A gauge's measuring plunger is pushed out by a small spring inside a metal stem. This cap closes the stem's rear end and backs the spring. Depths are measured into the stem from that end.

- Stem: 12 mm bore. An M2 grub screw in its wall bears on the cap at depth 2.5 mm.
- Spring: 3.6 mm outside, 3.0 mm inside, seated at depth 4 mm and 10 mm long as fitted. It presses with up to 1.5 N and must not bow.
- Plunger: a 2.8 mm peg inside the spring's far end comes back to depth 10.7 mm.
- Four thin leads come out through a grommet made for a 2.5 mm hole in a 5 mm panel. They must stay clear of the spring.
- A fifth lead is soldered to the cap and earths the stem.
- Room outside the stem: 16 mm across, 5 mm long.
- 0 to 50 °C.
- 3,000 a year.

The cap has to fix the spring's length, pass four leads and earth the stem. Brass C360 turns cleanly and takes solder, and the grub screw completes the earth path.

The body is 11.95 mm across and 4 mm long, an easy push into the bore. A 15 mm head, 1 mm thick, stops against the stem's end, so the spring always seats at 4 mm. Body and head together make the 5 mm panel that the grommet needs.

A 2.8 mm peg reaches 5 mm into the spring, with 0.1 mm clear a side, and keeps it from bowing. It ends at depth 9 mm, so 1.7 mm remains when the plunger is fully in.

The lead hole is 3.9 mm off the axis. That leaves about 0.8 mm both to the spring and to the body's edge. It is drilled a quarter turn from where the grub screw bears, so the screw presses on solid metal. A post 1.5 mm across and 2.5 mm long on the head takes the earth lead.

CAD program (FreeCAD, mm):

```python
"""Spring cap. A plug with a peg for the spring, a hole for the leads, and a post for the lead that earths the stem.

Z runs out of the stem, whose rear end is at STEM_END, Z = 77.1; a depth in the stem is STEM_END - Z.
"""

import FreeCAD as App
import Part
from FreeCAD import Vector

SLIP = 0.05
EDGE = 0.3
PROUD = 1
BARREL_D = 15
COIL_Y = 50
CAP_BORE = 12
LEAD_X = 3.9
LEAD_HOLE = 2.5
CHEEK = 0.8
CHAMBER = 3
WINDING_Y = [COIL_Y + CHEEK + k * (CHEEK + CHAMBER) for k in range(3)]
CORE_L = 8
CORE_Y = WINDING_Y[1] + (CHAMBER - CORE_L) / 2 - PROUD  # the plunger's core rests PROUD forward of the middle winding's centre
FOLLOWER_Y = CORE_Y + CORE_L
FOLLOWER_L = 4
PEG_D = 2.8
SPRING_Y = FOLLOWER_Y + FOLLOWER_L
SPRING_L = 10
CAP_Y, CAP_L, CAP_HEAD, CAP_PEG_L, EARTH_D, EARTH_L = SPRING_Y + SPRING_L, 4, 1, 5, 1.5, 2.5
STEM_END = CAP_Y + CAP_L


def disc(d, z0, z1, x=0):
    """A round length along Z, on the axis of the piece unless x is given."""
    return Part.makeCylinder(d / 2, z1 - z0, Vector(x, 0, z0))


def rims(part, d, *heights):
    """The round edges of diameter d at these heights."""
    return [e for e in part.Edges if isinstance(e.Curve, Part.Circle)
            and abs(e.Curve.Radius - d / 2) < 1e-3 and any(abs(e.Curve.Center.z - z) < 1e-3 for z in heights)]


top = STEM_END + CAP_HEAD
cap = disc(PEG_D, CAP_Y - CAP_PEG_L, CAP_Y).multiFuse([
    disc(CAP_BORE - SLIP, CAP_Y, STEM_END),
    disc(BARREL_D, STEM_END, top),
    disc(EARTH_D, top, top + EARTH_L),
]).removeSplitter()
cap = cap.makeChamfer(EDGE, rims(cap, PEG_D, CAP_Y - CAP_PEG_L) + rims(cap, CAP_BORE - SLIP, CAP_Y))
cap = cap.cut(disc(LEAD_HOLE, CAP_Y, top, LEAD_X))

result = cap
Part.show(result)
```
